The knee servo of a small walking robot needs a seat on the thigh.

Datum: the middle of the servo case's length and width, at its bottom; x along the output, y to the rear, z along the case.
- Servo: case 41 mm long in z and 20 mm wide in y, lugs to z ±27.3. Undersides of the lugs at x 26.5, M3 screws at y ±5, z ±24. The screws pass the seat and bite in tapped plates, 16 x 6 mm and 3.4 mm thick, one bonded behind the sheet at each lug. It must go in and out from the front.
- Its lead leaves one end of the case, below x 4.8.
- Thigh web: front face at y 13.2. Six M2 screws enter from the front, at x 11.7 and 19.7, z -24, 4 and 24. Their heads are 1.6 mm high. On the other leg the pattern is mirrored in z.
- Torque about x: 2.0 N m at stall, in both directions.
- Two a year, one for each leg.

The seat has to join a plane behind the servo to the undersides of two lugs at its ends. A folded bracket does that in one piece: a back wall against the web, an arm past each end of the case, and a tab turned in under each lug. It is 1.21 mm 5052, laser-cut and bent. The front stays open for the servo.

At stall each lug pushes with 2.0 / 0.048 = 42 N, mostly along the plane of the tabs. The arms stand at z ±30.7 and pass the lug ends by 2.2 mm. The tabs stop 0.3 mm short of the case.

Between wall and case I leave 2.0 mm, so the 1.6 mm screw heads fit behind the servo. The bracket starts at x 7.5, which lets the lead out beside the arm.

To avoid a left and a right version, the wall has holes at z ±4 as well as ±24: eight in all, six used. Turned over, the same piece fits the other leg.

The model, in CadQuery:

```python
"""Knee mount. Holds the knee servo by both lugs; z = 0 is the middle of the case's length, y = -75.3 the middle of its width, and x = -15 its bottom."""

import math
import cadquery as cq

T = 1.21  # the stock nearest to 1.2
BEND_R = T
BEND = T + BEND_R  # from an outer corner to where the wall is flat
CORNER = 1  # radius of free corners
M2_CLEAR = 2.4
M3_CLEAR = 3.4
GAP = 0.3  # between a servo case and the sheet beside it
CASE_L = 41
CASE_W = 20
LUG_Z = 26.5
LUG_PITCH, LUG_ROW = 48, 10  # standard servo lug pattern
TAB = 8.5  # half the width of a tab under a lug
HORN_CHEEK, IDLER_CHEEK = 42.9, -3.6  # inner faces, from the bottom of the case
MIDDLE = (HORN_CHEEK + IDLER_CHEEK) / 2
THIGH = 78
PITCH_X = -15
PITCH_LUG = PITCH_X + LUG_Z
LEG_MID = PITCH_X + MIDDLE
THIGH_SET = 15
KNEE_Y = -THIGH * math.cos(math.radians(THIGH_SET))
MOUNT_Y = KNEE_Y + CASE_W / 2 + 2 + T  # back of the knee mount, front of the web
MOUNT_HALF, MOUNT_IN, MOUNT_HOLE = 30.7, -7.5, 5
BRACE_ROW = 8
MOUNT_LEVELS = (-24, 4, 24)
MOUNT_SCREWS = [(x, z) for x in (-BRACE_ROW, 0) for z in MOUNT_LEVELS]  # from the middle of the web

edge = PITCH_LUG - BEND
tip = KNEE_Y - TAB  # free end of the arms

# web and both arms
mount = (
    cq.Workplane("YZ", origin=(MOUNT_IN, 0, 0))
    .moveTo(tip, -MOUNT_HALF)
    .lineTo(MOUNT_Y - BEND, -MOUNT_HALF)
    .tangentArcPoint((MOUNT_Y, BEND - MOUNT_HALF), relative=False)
    .lineTo(MOUNT_Y, MOUNT_HALF - BEND)
    .tangentArcPoint((MOUNT_Y - BEND, MOUNT_HALF), relative=False)
    .lineTo(tip, MOUNT_HALF)
    .lineTo(tip, MOUNT_HALF - T)
    .lineTo(MOUNT_Y - BEND, MOUNT_HALF - T)
    .tangentArcPoint((MOUNT_Y - T, MOUNT_HALF - BEND), relative=False)
    .lineTo(MOUNT_Y - T, BEND - MOUNT_HALF)
    .tangentArcPoint((MOUNT_Y - BEND, T - MOUNT_HALF), relative=False)
    .lineTo(tip, T - MOUNT_HALF)
    .close()
    .extrude(edge - MOUNT_IN)
    .edges("|Z and <X and <Y").fillet(CORNER)
)

# tab under a lug, with the strip of arm it is bent from
tab_end = CASE_L / 2 + GAP
tab = (
    cq.Workplane("XZ", origin=(0, KNEE_Y + TAB, 0))
    .moveTo(0, MOUNT_HALF)
    .lineTo(edge, MOUNT_HALF)
    .tangentArcPoint((PITCH_LUG, MOUNT_HALF - BEND), relative=False)
    .lineTo(PITCH_LUG, tab_end)
    .lineTo(PITCH_LUG - T, tab_end)
    .lineTo(PITCH_LUG - T, MOUNT_HALF - BEND)
    .tangentArcPoint((edge, MOUNT_HALF - T), relative=False)
    .lineTo(0, MOUNT_HALF - T)
    .close()
    .extrude(2 * TAB)
    .edges("|X and <Z").fillet(CORNER)
)
mount = mount.union(tab).union(tab.mirror("XY"))

# holes
web_holes = (
    cq.Workplane("XZ", origin=(LEG_MID, MOUNT_Y, 0))
    .pushPoints(sorted({(x, way * z) for x, z in MOUNT_SCREWS for way in (-1, 1)}))
    .circle(M2_CLEAR / 2)
    .extrude(T)
)
arm_holes = (
    cq.Workplane("XY", origin=(0, KNEE_Y + 2, 0))
    .circle(MOUNT_HOLE / 2)
    .extrude(MOUNT_HALF + T, both=True)
)
lug_holes = (
    cq.Workplane("YZ", origin=(PITCH_LUG - T, KNEE_Y, 0))
    .rarray(LUG_ROW, LUG_PITCH, 2, 2)
    .circle(M3_CLEAR / 2)
    .extrude(T)
)

result = mount.cut(web_holes).cut(arm_holes).cut(lug_holes)
```
